What we need here is a clip-on spreader that turns the pump's round jet into a wide, gentle stream under the water's surface. The owner turns it to aim and pulls it off to clean it. It should keep its aim by friction and look unobtrusive. 100,000 a year.

It sits on a fixed nozzle. Along the axis from the outlet's seat, the nozzle has an 18 mm collar from 9.3 to 13.5, with an O-ring, 16 × 1.5 mm, in a 16.2 mm groove centred at 11.4. Then comes a tube, 13.1 mm outside, narrowing to 12.8 mm at its end at 26. The jet leaves it at about 1 m/s.

A control dial turns just behind, up to 9.0, and must not be touched. Stay under 45 mm wide and end before 48.

Friction and hold both come from the O-ring. A bell with an 18.6 mm bore squeezes it by 20%, and a 0.15 mm bead behind the ring keeps the part on until it is pulled. The bell starts at 9.3, clear of the dial.

A 5 mm neck rides on the tube with 0.15 mm of play, so the fan does not wobble.

Beyond it the fan is open underneath. The underside of its roof falls from above the tube to just below the axis at 37.5, while the fan widens to 40 mm. The jet is pressed flat and leaves sideways and downward.

Clear polycarbonate makes it inconspicuous and is tough. In use the soft ring gives way to the bead. But to strip off its mould core, the bead must stretch by 0.15 / 9.15 = 1.6%, a risk for a brittle clear plastic. Two polished slides part along the fan's edges, which the open underside makes possible.

CAD program (CadQuery, mm):

```python
"""Diffuser. A bell whose bead snaps over an O-ring, a neck that rides on the nozzle, and a fan that is open underneath."""

from math import cos, radians, sin, tan
import cadquery as cq

DRAFT = 0.8
PLAY = 0.15
RUN = 0.2
ORING_GAP = 1.2
LEAD_IN = 0.4
SOCKET_L = 9.3
NOZZLE_R = 6.4
NOZZLE_END = 26
FAN_GROOVE_R = 8.1
LIP_R = 9
BELL_BEAD = 0.15
BELL_R, NECK_R, NECK_Z = 11, 8, (13.5, 18.5)
FAN_W, FAN_WALL, FAN_DROOP = 40, 1.5, 2.5
FAN_ROWS = [(14, 8.2, 8.2), (19, 8.6, 8.5), (24, 10, 8.5), (28.5, 12, 7.8), (33, 16, 5.2), (37.5, 23, 1.8)]  # length, half width, crown
FAN_ROOM = [(14, 6.8, 6.8), (19, 7.1, 7), (24, 8.4, 7), (28.5, 10.2, 6), (33, 12.4, 3.2), (37.5, 14, -0.6)]
SLOPE = tan(radians(DRAFT))
BELL_BORE_R = FAN_GROOVE_R + ORING_GAP
FAN_RING_Z = (SOCKET_L + NECK_Z[0]) / 2


def nozzle_r(z):
    return NOZZLE_R + (NOZZLE_END - z) * SLOPE


def fan_edge(z):
    """Height of the fan's open underside."""
    return -(z - FAN_ROWS[0][0]) * tan(radians(FAN_DROOP))


def fan(rows):
    arches = [
        cq.Workplane("XY", origin=(0, fan_edge(z), z)).ellipse(half, crown - fan_edge(z)).val()
        for z, half, crown in rows
    ]
    return cq.Workplane(obj=cq.Solid.makeLoft(arches))


def neck_bore():
    r1, r2 = (nozzle_r(z) + PLAY for z in NECK_Z)
    return cq.Workplane(obj=cq.Solid.makeCone(r1, r2, NECK_Z[1] - NECK_Z[0], pnt=cq.Vector(0, 0, NECK_Z[0])))


(root, end), bead, shoulder = NECK_Z, BELL_BORE_R - BELL_BEAD, NECK_Z[0] + FAN_WALL
seat = [(BELL_BORE_R - (z - FAN_RING_Z) * SLOPE, z) for z in (root - RUN, SOCKET_L + 3 * LEAD_IN)]
mouth = [(bead, SOCKET_L + 2 * LEAD_IN), (bead, SOCKET_L + LEAD_IN), (bead + LEAD_IN, SOCKET_L)]

room = fan(FAN_ROOM).intersect(
    cq.Workplane("XY", origin=(0, 0, end)).box(FAN_W, FAN_W, FAN_W, centered=(True, True, False))
)
underside = cq.Plane(
    origin=(0, 0, FAN_ROWS[0][0]),
    xDir=(1, 0, 0),
    normal=(0, cos(radians(FAN_DROOP)), sin(radians(FAN_DROOP))),
)
above = cq.Workplane(underside).box(FAN_W, 2 * FAN_W, FAN_W, centered=(True, True, False))  # a land at each tip

bell = (
    cq.Workplane("XZ")
    .polyline([
        (0, root), (LIP_R, root), *seat, *mouth, (BELL_R, SOCKET_L), (BELL_R, shoulder - LEAD_IN),
        (NECK_R, shoulder + RUN), (NECK_R, end - 0.3), (NOZZLE_R, end), (0, end),
    ])
    .close()
    .revolve(360, (0, 0, 0), (0, 1, 0))
    .edges(cq.selectors.RadiusNthSelector(-1))
    .edges(">Z")
    .fillet(2)
)

result = fan(FAN_ROWS).cut(room).intersect(above).union(bell).cut(neck_bore())
```
